Inside the wrist of a prosthetic hand, the hub ties the hand to the ball cage and lets it turn there by hand. With heights from the cage's lower end, the cage has a 26 mm bore up to 7.3 mm and a 19.2 mm bore from there to 10.3 mm; the hub must hold the hand on that inner step. A loose race, 22 mm in bore and 1.4 to 7.2 mm high, surrounds the hub, must not touch it sideways and must not drop out below. The hand's platform has a 19.2 mm recess from 10.4 to 11.4 mm, with six M2.5 threads on a 7.5 mm radius. A coaxial connector, 8.92 mm across and 9 mm long with a 6.8 mm neck above, sits on the axis from 0.3 mm. The hand pulls with 200 N and bends the joint with 7.5 N m. We need 250 a year.

Nearly every surface is round, so the hub is turned from 7075-T6, which saves weight. Hard anodising gives the faces that slide on the steel cage a wearing skin.

A 19.14 mm neck turns in the cage with 0.06 mm of play and centres the platform. Its shoulder at 7.28 mm sits under the cage's step and takes the pull. The body below is 21.5 mm, which leaves 0.25 mm all round to the race. A 1 mm flange, 25.5 mm across, keeps the race from dropping out.

Six screws pass upward on the 7.5 mm radius. The bending loads the outermost with about 2 × 7.5 / (6 × 0.0075) = 333 N, and the pull adds 33 N: some 110 MPa in an M2.5 thread. Their heads sink into 4.7 mm counterbores, which leave 0.65 mm of wall to the connector's 9 mm bore. That bore narrows to 7 mm at the top, so the connector has a stop.

The part in FreeCAD (millimetres):

```python
"""Wrist hub."""

import math
import FreeCAD as App
import Part
from FreeCAD import Vector

CLEARANCE = {2: 2.4, 2.5: 2.7, 3: 3.4, 4: 4.5}
LEAD_IN = 0.3
CAGE_BORES = (26, 19.2)
CAGE_STEP = 7.3
HUB_D, HUB_FLANGE, HUB_PLAY, HUB_Z, SOCKET_D, SOCKET_L = 21.5, (25.5, 1), 0.06, (0.3, 11.4), 9, 9
HUB_SCREWS, HUB_SCREW_R, HUB_SCREW_SEAT = 6, 7.5, (4.7, 5.3)  # a head's counterbore: diameter, up to z
PLATFORM_BORE = 7


def sin(degrees):
    return math.sin(math.radians(degrees))


def cos(degrees):
    return math.cos(math.radians(degrees))


def turned(corners):
    """A half section (radius, z), revolved about z."""
    points = [Vector(r, 0, z) for r, z in corners]
    face = Part.Face(Part.makePolygon(points + points[:1]))
    return face.revolve(Vector(0, 0, 0), Vector(0, 0, 1), 360)


def polar(radius, count, first=0.0):
    return [(radius * cos(first + 360 * k / count), radius * sin(first + 360 * k / count)) for k in range(count)]


def hub_section():
    (low, high), r, neck, step, (flange, thick) = HUB_Z, HUB_D / 2, (CAGE_BORES[1] - HUB_PLAY) / 2, CAGE_STEP - 0.02, HUB_FLANGE
    return [(neck - LEAD_IN, high), (neck, high - LEAD_IN), (neck, step), (r, step), (r, low + thick), (flange / 2, low + thick), (flange / 2, low),
            (SOCKET_D / 2, low), (SOCKET_D / 2, low + SOCKET_L), (PLATFORM_BORE / 2, low + SOCKET_L), (PLATFORM_BORE / 2, high)]


def hub_screws():
    return polar(HUB_SCREW_R, HUB_SCREWS)


part = turned(hub_section())
for x, y in hub_screws():
    part = part.cut(Part.makeCylinder(CLEARANCE[2.5] / 2, 30, Vector(x, y, -15)))
    part = part.cut(Part.makeCylinder(HUB_SCREW_SEAT[0] / 2, HUB_SCREW_SEAT[1], Vector(x, y, 0)))

result = part.removeSplitter()
Part.show(result)
```
